- Floor of a small junction box on top of a robot's arm.
- Datum: the middle of the box; x along the arm, y across it.
- Above it stands a folded three-sided wall, 132 mm in x and 116 mm in y, open toward −y and joined to the floor for good. A removable lid closes the open side; its 26 mm foot rests on the floor outside the box.
- Below it is the arm's flat 10 mm steel top, which can be tapped.
- The arm has a cable opening of 64 × 56 mm with 10 mm corners, its middle at (−8, 14), and an M5 earth thread at (−45, −35).
- The carriage's upright face is at x = +69.
- It carries the box, a circuit board and leads, a few kilograms, through the arm's starts and stops.
- 60 a year.

The floor has to be wider than the box in y, so that it can be screwed down from outside and the lid's foot has something to rest on. It is therefore 132 × 168 mm, with a 26 mm ledge in front and behind. In x it ends flush with the wall, 3 mm short of the carriage.

Four M6 clearance holes sit on the ledges, at y = ±74. The front pair can also clamp the lid's foot. The cable opening repeats the arm's, so one grommet lines both edges. A 5.5 mm hole lets the earth screw reach the arm's own thread.

With so little load, 2 mm S235 is enough, and it suits welding to a folded sheet wall. It is laser-cut flat and powder coated with the box.

CAD program (CadQuery, mm):

```python
"""Box floor."""

import cadquery as cq


def grid(xs, ys):
    return [(x, y) for x in xs for y in ys]


def square(a, b=None, at=(0, 0)):
    """The four corners of an a x b hole pattern."""
    return grid((at[0] - a / 2, at[0] + a / 2), (at[1] - (b or a) / 2, at[1] + (b or a) / 2))


CLEAR = {3: 3.4, 4: 4.5, 5: 5.5, 6: 6.6, 8: 9, 10: 11, 12: 13.5, 16: 17.5}  # ISO 273, medium
BOX_W = 132
BOX_D = 116
BOX_T = 2
BOX_SCREWS, BOX_PORT = square(80, BOX_D + 32, (-6, 0)), (-8, 14, 64, 56)
BOX_EARTH = (-45, -35)
STANDING = (True, True, False)

port = (
    cq.Workplane("XY")
    .center(*BOX_PORT[:2])
    .box(*BOX_PORT[2:], BOX_T, centered=STANDING)
    .edges("|Z")
    .fillet(10)
)

floor = (
    cq.Workplane("XY")
    .box(BOX_W, BOX_D + 52, BOX_T, centered=STANDING)
    .edges("|Z")
    .fillet(4)
    .cut(port)
    .faces(">Z")
    .workplane(origin=(0, 0, BOX_T))
    .pushPoints(BOX_SCREWS)
    .hole(CLEAR[6])
    .faces(">Z")
    .workplane(origin=(0, 0, BOX_T))
    .pushPoints([BOX_EARTH])
    .hole(CLEAR[5])
)

result = floor
```
